Fitters open a cable box on a robot's elbow to lay leads in it, and this lid closes it again. The box is 80 × 70 mm outside with an opening of 69 × 59 mm, whose ends are fully round (29.5 mm radius), and has M4 threads in the solid corners that this leaves, at ±33 and ±28 mm from its middle. A rubber seal lies on the rim and is 2 mm thick when squeezed. The screws are M4 × 12. The lid must press the seal evenly for IP65 and bear weld spatter and the odd knock, and it rides on a moving arm. Each year 300 are needed.

The lid has to stay flat between its screws, which are 66 and 56 mm apart, or the seal leaks in the middle of a side. A flat 3 mm aluminium plate is stiff at that span and adds under 50 g to the arm.

It needs no bend or rim, because the seal lies on the box. So it is one laser cut: an 80 × 70 mm outline that matches the box, 2 mm corners, and four 4.5 mm holes that let the M4 screws find their threads.

With 3 mm of lid and 2 mm of rubber, the 12 mm screws have 7 mm left for the thread.

The piece is small enough to tumble, which takes the sharp edge off for the fitter's hands. It is then powder coated.

CAD program (CadQuery, mm):

```python
"""Junction lid."""

import cadquery as cq

CLEARANCE = {3: 3.4, 4: 4.5, 5: 5.5, 6: 6.6, 8: 9, 10: 11, 12: 13.5, 16: 17.5}

JUNCTION = (80, 70, 70)
JUNCTION_LID_T = 3

result = (
    cq.Workplane("XY")
    .box(*JUNCTION[:2], JUNCTION_LID_T, centered=(True, True, False))
    .edges("|Z")
    .fillet(2)
    .faces(">Z")
    .workplane(origin=(0, 0, JUNCTION_LID_T))
    .rarray(66, 56, 2, 2)
    .hole(CLEARANCE[4])
)
```
